- Holds 20 litres of spray liquid in a drone. One gloved hand lifts it out, about 215 N full.
- Datum: deck level, z = 0, at the middle of the deck opening; x forward.
- Opening: 60 mm deep, 182 × 298 mm at half its depth, and widening from there by 1.5° a side toward both faces. Corner radius 35 mm, but 73 mm at the front corner on the +y side. The tank must go in one way only, and nothing but its weight holds it.
- Ahead of it, a cover begins at x = 126 in the middle and x = 104 at y = ±128.
- Behind it, the battery's opening begins at x = −120.
- Ground at z = −450. Fittings hang 35 mm below the tank and need 80 mm of clearance.
- Filler ring: slips over a 117 mm neck, 19 mm high, with a 98 mm mouth.
- Outlet boss: 18 mm hole in the floor at (62, −108).
- Farm chemicals, sun, knocks.
- 1,000 a year.

It is a large closed hollow with a handle, so it is rotomoulded in HDPE, which resists the chemicals and can be welded to its fittings. The wall is 3 mm. The mould parts in the plane of the handle. A third piece, drawn downward, forms the floor, because the notches at its two ends are up to 13 mm high and would lock in the halves. Mouth and outlet are cut afterwards in a jig.

The lower part is 176 × 294 mm at the deck, about 3 mm clear of the opening, and its width narrows downward by nearly 2° a side so that it finds its way in. One corner has a 70 mm radius and the rest 32 mm, which keys it. The floor is 315 mm down: 450 − 315 − 35 leaves 100 mm to the ground. Above the deck a wider head carries the tank and adds volume. About 22.8 litres to the brim is an estimate, to be tested.

The hollow handle, 29 × 25 mm, arches over a flat roof, with 40 to 50 mm clear over the middle. The neck carries one end of it, and leans 30° sideways, away from the hand. Three beads, 6 mm deep, keep the front wall from bulging.

CAD program (CadQuery, mm):

```python
"""Tank."""

import math
import cadquery as cq

TANK_WALL = 3
TANK_BELLY, TANK_DROP, TANK_TAPER = (176, 296, 32, 70), 315, 2  # length, width, corner radius
TANK_EDGE, HEAD_CORNER, HEAD_SHOULDER, HEAD_RIDGE, HEAD_FOOT = 14, 45, 22, 120, 8
HEAD_FACETS = [((0, 187, 0), 90, 1), ((-101, 0, 0), 180, 3), ((114, 0, 0), 0, 3), ((-101, 118, 0), 157, 3), ((114, 76, 0), 18, 3), ((0, 0, 166), 90, 70)]
HEAD_TOP = 135  # the roof is flat under the handle
HANDLE, HANDLE_R = (29, 25, 8), 28  # width, depth, corner radius
HANDLE_PATH = [(80, 154), (5, 199), (-134, 181), (-171, 80)]  # 40 to 50 mm clear for a gloved hand over the middle of the tank
NECK_AT, NECK_LEAN = (114, 153), 30  # y and z of the neck ring's lower edge
NECK_D, NECK_HEIGHT, NECK_MOUTH = 117, 19, 98
NOTCH = ((-71, -30, 106), 40)  # floor's inner edge, width
FOOT_STEP = (50, -156, 6)  # the foot is raised at the near front corner: from x, from y, height
KEEL = (52, 13, 70)  # notch at each end of the floor: width, height, run
WAIST = (6, -75, -205, 20)  # recess toward the battery: depth, top, bottom, ramp
BEADS, BEAD = (-90, -165, -240), (6, 20, 850)  # they keep the front wall from bulging: levels; depth, radius across and along
NECK_BLEND, HANDLE_BLEND, LEDGE_BLEND, SMALL_EDGE = 9, 3, 2, 4.5
OUTLET_AT = (62, -108)
OUTLET_HOLE = 18


def lean(degrees):
    return math.tan(math.radians(degrees))


def oblong(length, width, radius, key):
    """A rounded oblong; the key is the radius of its corner toward +x and +y."""
    return (
        cq.Sketch()
        .rect(length, width)
        .vertices("<X or <Y")
        .fillet(radius)
        .reset()
        .vertices(">(1,1,0)")
        .fillet(key)
        .reset()
    )


def grown(size, by):
    return size[0] + 2 * by, size[1] + 2 * by, *(radius + by for radius in size[2:])


def facet(point, bearing, rise, side=1, inset=0):
    b, r = math.radians(bearing), math.radians(rise)
    normal = cq.Vector(math.cos(r) * math.cos(b), side * math.cos(r) * math.sin(b), math.sin(r))
    level = cq.Vector(-side * math.sin(b), math.cos(b), 0)
    return cq.Plane(cq.Vector(point[0], side * point[1], point[2]) - normal * inset, level, normal)


def both_sides(facets, inset=0):
    return [facet(*f, side, inset) for f in facets for side in ((1,) if f[1] % 180 == 0 else (1, -1))]


def faceted(planes, z0, z1):
    """What is left of a slab from z0 to z1 when it is cut by the planes."""
    slab = cq.Workplane("XY").box(900, 900, z1 - z0, centered=(True, True, False)).translate((0, 0, z0))
    for plane in planes:
        slab = slab.cut(cq.Workplane(plane).rect(3000, 3000).extrude(1000))
    return slab


def blended(whole, parts, radius):
    """The whole, rounded along the edges that none of its parts had."""
    old = cq.Compound.makeCompound([e for part in parts for e in part.edges().vals()])

    def is_new(edge):
        return cq.Vertex.makeVertex(*edge.positionAt(0.5).toTuple()).distance(old) > 1e-3

    return whole.edges().filter(is_new).fillet(radius)


NECK = cq.Plane(
    cq.Vector(0, *NECK_AT),
    cq.Vector(1, 0, 0),
    cq.Vector(0, math.sin(math.radians(NECK_LEAN)), math.cos(math.radians(NECK_LEAN))),
)


def belly_form(inset):
    length, width, *corners = grown(TANK_BELLY, -inset)
    floor, narrow = inset - TANK_DROP, width / 2 - TANK_DROP * lean(TANK_TAPER)
    belly = (
        cq.Workplane("XY")
        .placeSketch(
            oblong(length, 2 * narrow, *corners).moved(cq.Location(cq.Vector(0, 0, floor))),
            oblong(length, width, *corners).moved(cq.Location(cq.Vector(0, 0, 30))),
        )
        .loft()
    )
    belly = belly.edges("<Z").fillet(TANK_EDGE - inset)

    for side in (1, -1):
        keel = (
            cq.Workplane("XY")
            .box(KEEL[0] + 2 * inset, 2 * (KEEL[2] + 30), 40)
            .edges("|Y")
            .fillet(6 + inset)
            .translate((0, 0, inset - 20))
            .rotate((0, 0, 0), (1, 0, 0), side * math.degrees(math.atan(KEEL[1] / KEEL[2])))
            .translate((0, side * (narrow + inset - KEEL[2]), -TANK_DROP))
        )
        belly = blended(belly.cut(keel), (belly, keel), SMALL_EDGE - inset)

    deep, top, bottom, run = WAIST
    back, shift = -TANK_BELLY[0] / 2 + inset, inset * lean(math.degrees(math.atan(deep / run)) / 2)
    waist = (
        cq.Workplane("XZ")
        .polyline([
            (back - deep, top + 2 * run + shift),
            (back - deep, bottom - 2 * run - shift),
            (back + deep, bottom - shift),
            (back + deep, top + shift),
        ])
        .close()
        .extrude(width, both=True)
    )
    belly = belly.cut(waist)

    deep, across, along = BEAD
    for z in BEADS:
        centre = cq.Vector(TANK_BELLY[0] / 2 - deep + across + along, 0, z)
        belly = belly.cut(cq.Workplane(obj=cq.Solid.makeTorus(along, across + inset, centre, cq.Vector(0, 0, 1))))
    return belly


def head_form(inset):
    head = faceted(both_sides(HEAD_FACETS, inset), inset, HEAD_TOP - inset)
    head = head.edges().filter(lambda e: abs(e.tangentAt(0.5).z) > 0.9).fillet(HEAD_CORNER - inset)
    head = head.edges("|X and >Z").fillet(HEAD_RIDGE - inset)

    def on_shoulder(edge):
        middle = edge.positionAt(0.5)
        return edge.BoundingBox().zmin > 60 and abs(middle.x) + abs(middle.y) > 90

    head = head.edges().filter(on_shoulder).fillet(HEAD_SHOULDER - inset)
    head = head.edges("<Z").fillet(HEAD_FOOT - inset)

    neck = (
        cq.Workplane(NECK)
        .workplane(offset=NECK_HEIGHT - inset - 80)
        .circle(NECK_D / 2 - inset)
        .extrude(80)
        .edges(">Z")
        .fillet(SMALL_EDGE - inset)
    )
    head = blended(head.union(neck), (head, neck), NECK_BLEND + inset)

    (x, y, z), wide = NOTCH
    notch = (
        cq.Workplane("XY")
        .box(60 + 2 * inset, wide + 2 * inset, 100 + 2 * inset)
        .edges()
        .fillet(6 + inset)
        .translate((x - 30, y, z + 50))
    )
    head = blended(head.cut(notch), (head, notch), SMALL_EDGE - inset)

    x, y, z = FOOT_STEP
    step = (
        cq.Workplane("XY")
        .box(100 + 2 * inset, 100 + 2 * inset, 60 + 2 * inset)
        .edges()
        .fillet(14 + inset)
        .translate((x + 50, y - 50, z - 30))
    )
    return blended(head.cut(step), (head, step), SMALL_EDGE - inset)


def handle_form(inset):
    points = [cq.Vector(0, y, z) for y, z in HANDLE_PATH]
    path = cq.Wire.makePolygon(points).fillet(HANDLE_R)
    width, depth, radius = grown(HANDLE, -inset)
    return (
        cq.Workplane(cq.Plane(points[0], cq.Vector(1, 0, 0), points[1] - points[0]))
        .placeSketch(cq.Sketch().rect(width, depth).vertices().fillet(radius).reset())
        .sweep(path, transition="transformed")
    )


def tank_form(inset=0):
    """The closed tank, solid; with an inset, the room inside."""
    tank = head_form(inset)
    for limb, blend in ((belly_form(inset), LEDGE_BLEND), (handle_form(inset), HANDLE_BLEND)):
        tank = blended(tank.union(limb), (tank, limb), blend + inset)
    return tank


mouth = (
    cq.Workplane(NECK)
    .workplane(offset=NECK_HEIGHT - TANK_WALL - 1)
    .circle(NECK_MOUTH / 2)
    .extrude(TANK_WALL + 1)
)
outlet = (
    cq.Workplane("XY", origin=(*OUTLET_AT, -TANK_DROP))
    .circle(OUTLET_HOLE / 2)
    .extrude(TANK_WALL + 1)
)

result = tank_form().cut(tank_form(TANK_WALL)).cut(mouth).cut(outlet)
```
